A sheet steel battery lid of about 15 kg is lifted off by two people, one handle each. The handle slides up and down in two sleeves on the lid's side, 120 mm apart between centres and with their middles 7.5 mm out from it, each with an 11 mm square opening and 20 mm long. Heights count from the rim that the lid rests on: the sleeves start at 50 mm and the lid's top is at 95. Two discs, 14 mm wide and 3 mm thick, are welded under the handle's ends; they stand on the rim at rest and catch below the sleeves when it is pulled up. At rest nothing may stand above the lid; pulled up, a gloved hand needs 50 mm above the sleeves. Twenty a year.

Each hand lifts about 75 N, so strength isn't the question; grip and travel are. A U of 10 mm round rod slides in the 11 mm openings with room for paint, and is thick enough to hold without cutting into the hand.

The legs are 120 mm apart to suit the sleeves. The middle of the bar lies 84 mm above the ends. On its discs the handle then tops out at 92 mm, 3 mm below the lid's top. It pulls up 47 mm before the discs catch, which leaves 59 mm between sleeves and bar. The lid's side stands 2.5 mm behind the rod up to 95 mm, though, so the fingers close round the bar above the lid's edge, where 34 mm are free: enough for gloved fingers, but not for a whole hand. That misses the 50 mm for a gloved hand by 16. A taller handle alone would stand above the lid at rest, so the sleeves must change too: 8 mm long instead of 20 and starting at 65 mm, with the middle of the bar 86 mm above the ends. At rest the handle then tops out at 94 mm, and its bends begin at 73, where the sleeves end. Pulled up, it leaves 65 + 86 - 5 - 95 = 51 mm above the lid's edge.

The bends have a 16 mm radius on the rod's middle line, so 88 mm of the bar stay straight for the hand. It is bent cold from S235 rod. The discs go on after the legs have been passed through the sleeves.

The model, in FreeCAD:

```python
"""Lid handle. It stands on its ends at z = 0, which at rest is 3 mm above the rim."""

import math

import FreeCAD as App
import Part
from FreeCAD import Vector

HANDLE_W = 120
HANDLE_H = 84
ROD_D = 10
HANDLE_R = 16
width = HANDLE_W
height = HANDLE_H
r = HANDLE_R

half = width / 2
d = r * (1 - math.sqrt(0.5))
path = Part.Wire([
    Part.LineSegment(Vector(-half, 0, 0), Vector(-half, 0, height - r)).toShape(),
    Part.Arc(
        Vector(-half, 0, height - r),
        Vector(-half + d, 0, height - d),
        Vector(r - half, 0, height),
    ).toShape(),
    Part.LineSegment(Vector(r - half, 0, height), Vector(half - r, 0, height)).toShape(),
    Part.Arc(
        Vector(half - r, 0, height),
        Vector(half - d, 0, height - d),
        Vector(half, 0, height - r),
    ).toShape(),
    Part.LineSegment(Vector(half, 0, height - r), Vector(half, 0, 0)).toShape(),
])
profile = Part.Wire([Part.makeCircle(ROD_D / 2, Vector(-half, 0, 0))])
hoop = path.makePipeShell([profile], True, False)

result = hoop
Part.show(result)
```
